This part carries the lid of a small tube reader and stops it when open.
- Datum: middle of the lower edge of a recess in the case's back, on the recess's floor; y outward, z up.
- Recess: 47.3 mm wide, 5.4 mm deep, closed at both ends, open at the top. The part must lie flush.
- Case: two blind holes for 2.2 mm screws at x = ±3.3, z = 8.6.
- Hinge axis: y = 2.8, z = 7.8. Two loose steel pins, 2.5 x 16 mm, go in from the ends before the part is fitted.
- Lid: two lugs, 9 mm wide, at x = ±15.25, round the pins with a 2.6 mm radius. At 107° its rim presses on the back face at z = 4.3.
- Worst load: 430 N at that stop, and 230 N outward on each pin.
- 1,500 a year.

The pins should be held on both sides of each lug, so I set a middle knuckle 21 mm wide between the lugs and a 3.5 mm cheek outside each. The bores are 2.7 mm, open at the ends and blind inward, and the recess's walls keep the pins in. Each pin bears on about 3 mm of yoke on either side of its lug.

Flush with the back, only 1.25 mm of material remains outside a bore, and the pins pull that way. That calls for a stiff, strong plastic: PBT with 30% glass, injection moulded, with a slide for each bore.

The stop needs no extra feature. The lid's rim lands on the back faces of knuckle and cheeks, below the axis.

The screw heads sink into the middle knuckle and bear on a web 3.1 mm thick. Under the knuckle the hidden face is hollowed, 16.3 mm wide and 2.3 mm deep, so that the foot isn't a lump. At 47 mm wide the yoke has 0.3 mm of play in its recess.

The part in build123d (millimetres):

```python
"""Hinge yoke. Lies flush in the back and carries both the pins and the open stop, with a knuckle on each side of each lug.

Drawn where it sits in the case: y = 0 is the seam between the case's two shells and z = 0 the table,
so the brief's datum lies at y = 19.6, z = 73.5.
"""

from math import radians, tan
from build123d import *

DRAFT = 0.5  # degrees, on the yoke's walls as on the case's
SLOPE = tan(radians(DRAFT))
REAR = 1
WIDTH, DEPTH, CORNER, WALL = 100, 50, 3.5, 2.3
FOOT_T = 0.8
FOOT_Y = 19
BASE = FOOT_T - FOOT_Y * SLOPE
LEDGE, DECK, STEP = 84.5, 86, 1.4
TOWER_BORE = 4.8
SCREW_HOLE = 2.6
NOTCH_W, NOTCH_Y = 40, 19.6
NOTCH_Z, NOTCH_WALL, LUG_R, LUG_W, LUG_PLAY = 77.5, 1.6, 2.6, 9, 0.25
HINGE_Y, HINGE_Z = DEPTH / 2 - LUG_R, 81.3
LUG_X = NOTCH_W / 2 - LUG_PLAY - LUG_W / 2
YOKE_W = 47
YOKE_Z = 73.5
YOKE_WEB = 3.1
YOKE_SCREW_X = 3.3
YOKE_SCREW_Z = 82.1
PIN_D, PIN_L, PIN_PLAY = 2.5, 16, 0.2
PIN_END = YOKE_W / 2 - PIN_PLAY / 2


def section(y):
    """Parallel to the seam, with x to the right and z up; its normal points to the front."""
    return Plane.XZ.offset(-y)


def tub(side, width, low, high, depth, corner=0, start=0):
    """A drafted block from the seam toward one wall, with rounded upright corners."""
    with BuildPart() as block:
        with BuildSketch(section(side * start)), Locations((0, (low + high) / 2)):
            Rectangle(width, high - low)
        extrude(amount=depth - start, dir=(0, side, 0), taper=DRAFT)
        if corner:
            far = block.faces().sort_by(Axis.Y)[-1 if side == REAR else 0]
            fillet(far.edges().filter_by(Axis.Z), corner)
    return block.part


def shell_outside(side):
    with BuildPart() as outside:
        for inset, low, high, edge in ((0, BASE, LEDGE, 1.2), (STEP, LEDGE - WALL, DECK, 0.6)):
            block = tub(side, WIDTH - 2 * inset, low, high, DEPTH / 2 - inset, CORNER - inset)
            flats = block.faces().sort_by(Axis.Z)
            add(block.fillet(edge, [e for f in (flats[0], flats[-1]) for e in f.edges() if abs(e.center().Y) > 1]))
    return outside.part


def sunk(width, low, y):
    """A drafted hollow in the back, open at the top; the sizes hold at its floor, y."""
    deep = DEPTH / 2 - y
    with BuildPart() as hollow:
        with BuildSketch(section(DEPTH / 2)), Locations((0, low - deep * SLOPE)):
            Rectangle(width + 2 * deep * SLOPE, DECK + 1 - low, align=(Align.CENTER, Align.MIN))
        extrude(amount=deep, taper=DRAFT)
    return hollow.part


def pin_bores():
    """Blind inside, so that the walls of the yoke's recess trap the pins."""
    with BuildPart() as bores:
        with BuildSketch(Plane.YZ.offset(PIN_END - PIN_L - PIN_PLAY)), Locations((HINGE_Y, HINGE_Z)):
            Circle((PIN_D + PIN_PLAY) / 2)
        extrude(amount=PIN_L + 1)
        mirror(about=Plane.YZ)
    return bores.part


def yoke_core():
    """Hollows the yoke's hidden face under the middle knuckle."""
    return tub(REAR, 2 * (LUG_X - LUG_R) - LUG_W, YOKE_Z + NOTCH_WALL, NOTCH_Z + 0.5, DEPTH / 2 - YOKE_WEB, start=NOTCH_Y)


middle = tub(REAR, 2 * (LUG_X - LUG_PLAY) - LUG_W, NOTCH_Z - 1, LEDGE, DEPTH / 2, start=NOTCH_Y)
with BuildPart() as yoke:
    add(tub(REAR, YOKE_W, YOKE_Z, DECK + 1, DEPTH / 2, start=NOTCH_Y))
    add(shell_outside(REAR), mode=Mode.INTERSECT)
    add(sunk(NOTCH_W, NOTCH_Z, NOTCH_Y), mode=Mode.SUBTRACT)
    add(middle.fillet(LUG_R, [middle.faces().sort_by(Axis.Y)[-1].edges().sort_by(Axis.Z)[-1]]))
    add([sunk(2 * YOKE_SCREW_X + TOWER_BORE, YOKE_SCREW_Z - TOWER_BORE / 2, NOTCH_Y + YOKE_WEB), pin_bores()], mode=Mode.SUBTRACT)
    with BuildSketch(section(NOTCH_Y)), Locations((0, YOKE_SCREW_Z)), GridLocations(2 * YOKE_SCREW_X, 0, 2, 1):
        Circle(SCREW_HOLE / 2)
    extrude(amount=-YOKE_WEB, mode=Mode.SUBTRACT)
    add(yoke_core(), mode=Mode.SUBTRACT)

result = yoke.part
```
